- Plain bearing between a pool cleaner's head and the hose spigot that turns in it, so the hose can't wind up.
- Datum: the top face of the nut that holds the bearing, 55.6 mm across.
- Nut: ABS, bore 43.7 mm at the top, narrowing by 0.55° a side, 19 mm deep.
- Spigot: also ABS, a 39 mm journal with the same taper, under a 53 mm flange. A clip below the nut lets the flange rise no more than 2.5 mm above the datum. The clip must not pinch the bearing.
- Vacuum of 0.2 bar pulls the flange down with 24 N while it turns slowly, without end.
- The only lubricant is pool water, with chlorine and fine grit. Small inward leaks do no harm.
- Owners replace it by hand; 50,000 a year.

Water is the only lubricant, so the bush is HDPE, which slides well against ABS when wet and stands chlorine. It is a sleeve with a 2 mm wall, 43.4 mm outside and 39.4 mm inside. That leaves 0.15 mm to the nut and 0.2 mm to the journal all round. It floats, and can turn on whichever face runs more easily.

The 24 N thrust goes to a flange 55 mm across and 2 mm thick. Spread over about 900 mm² under the spigot's flange, that is below 0.03 MPa. Its thickness also leaves 0.5 mm of end play within the 2.5 mm allowed.

Below the flange the sleeve is 18.5 mm long, half a millimetre short of the nut, so the clip never touches it. Both faces follow the 0.55° taper, which doubles as mould draft. The tool parts round the flange, and no seam crosses a running face.

CAD program (build123d, mm):

```python
"""Swivel bush. It floats, captive between nut and spigot, and its flange takes the thrust of the vacuum."""

from math import radians, tan
from build123d import *

draft = 1
seat_draft = 0.55
bush_d, bush_length, bush_flange_d, bush_flange = 43.4, 18.5, 55, 2
swivel_d = 39
swivel_play = 0.4


def taper(length, angle=draft):
    return length * tan(radians(angle))


def outline(points, plane=Plane.XZ):
    turn = sum(a[0] * b[1] - a[1] * b[0] for a, b in zip(points, [*points[1:], points[0]]))
    with BuildSketch(plane) as drawn:
        Polygon(*(points if turn > 0 else points[::-1]), align=None)
    return drawn.sketch


r, bore, slope = bush_d / 2, (swivel_d + swivel_play) / 2, taper(bush_length, seat_draft)
with BuildPart() as bush:
    revolve(outline([(bore + 0.5, bush_flange), (bush_flange_d / 2, bush_flange), (bush_flange_d / 2, 0), (r, 0), (r - slope, 0.5 - bush_length), (r - slope - 0.5, -bush_length),
                     (bore - slope - 0.02, -bush_length), (bore, bush_flange - 0.5)]), Axis.Z)

result = bush.part
```
